In a drumming toy, this part passes a cam's lift up to an arm's spring. Heights are from the cam shaft's centre; depths are from the flat housing wall it slides on.

Two bosses, 4.6 mm across and 1.85 mm deep, stand on the wall at heights 0 and -16. A screw head 7 mm across caps the lower one. The cam is an acetal disc 12.7 mm across, 3.85 mm off centre, at depths 2.0 to 4.0. Its top moves between 2.5 and 10.2.

A spring's finger, of 0.7 mm wire, crosses within 1 mm of the centre line. Lift it from 22.7 to 30.0, starting 0.4 below it. It presses down with up to 2.5 N. The part must be free to rise 0.5 more than the cam lifts it. Beside it, from depth 2.0, turns a hub 15.6 mm across, centred at height 24 and 10 mm to one side. Its lever, 5 mm high, reaches across in front of the part at depths 2.0 to 5.0, and the finger rests on top of it.

Greased, 150 strokes a minute. 200,000 a year, two in each toy.

The gap behind the screw head is 1.85 mm, so the rod is a flat nylon plate, 1.5 mm thick. Nylon runs well on the acetal cam, and moulding gives plate, slots and foot in one shot.

Two slots, 4.8 mm wide, ride on the bosses and keep the rod upright. They allow 8.2 mm of travel: 7.7 for the cam and 0.5 spare.

The foot sticks out 3 mm, across the full width of the cam. It is flat and 9 mm wide. The cam's contact point wanders 3.85 mm to either side, which leaves 0.65 mm at each end.

The top ends 22.3 mm above the shaft when the rod is down, 0.4 mm short of the finger. The neck there is 8.4 mm wide, so its edge always lies behind the hub, by about 1.5 mm. Wall and hub trap it between them, and the rod can't lean outward although its upper end has no guide of its own.

The part in OpenSCAD (millimetres):

```openscad
// Push rod. Its origin is at the cam shaft when it is down; y is up.

$fn = 96;
eps = 0.01;

SHOULDER_Z = 98;
CAM_Z = 74;  // the cam shaft's height in the toy
THROW = 3.85;
CAM_BASE = 2.5;
IDLE = 0.4;  // a rod falls this much further when its stick has met the drum
ROD_SPARE = 0.5;  // its slots let it rise this much further than the cam lifts it
ROD_T = 1.5;
ROD_W = 9.6;
ROD_NECK = 8.4;
GUIDE_Z = 58;
GUIDE_D = 4.6;
LEVER_T = 5;
LEVER_W = 3;
ARM_SPRING_WIRE = 0.7;
FINGER = [10.7, (LEVER_T + ARM_SPRING_WIRE) / 2];
HALF_SWING = asin((THROW - IDLE / 2) / FINGER[0]);
ROD_TOP = SHOULDER_Z - CAM_Z - THROW - IDLE / 2 + FINGER[1] * cos(HALF_SWING) - ARM_SPRING_WIRE / 2;

guide = GUIDE_Z - CAM_Z;
lift = 2 * THROW + ROD_SPARE;

// A line with round ends.
module stroke(a, b, width) {
    hull()
        for (p = [a, b])
            translate(p) circle(d = width);
}

module rounded_rectangle(size, r) {
    offset(r = r) offset(delta = -r) square(size);
}

module rod() {
    difference() {
        linear_extrude(ROD_T)
            union() {
                stroke([0, guide - lift + 0.2], [0, CAM_BASE + 2], ROD_W);
                translate([-ROD_NECK / 2, 0])
                    rounded_rectangle([ROD_NECK, ROD_TOP], 0.8);  // its top lifts the spring's finger
            }
        for (y = [0, guide])
            translate([0, 0, -eps])
                linear_extrude(ROD_T + 2 * eps)
                    stroke([0, y - lift], [0, y], GUIDE_D + 0.2);
    }
    // the foot that rides on the cam
    translate([-(ROD_W - 0.6) / 2, CAM_BASE, 0])
        cube([ROD_W - 0.6, 1.6, ROD_T + LEVER_W]);
}

rod();
```
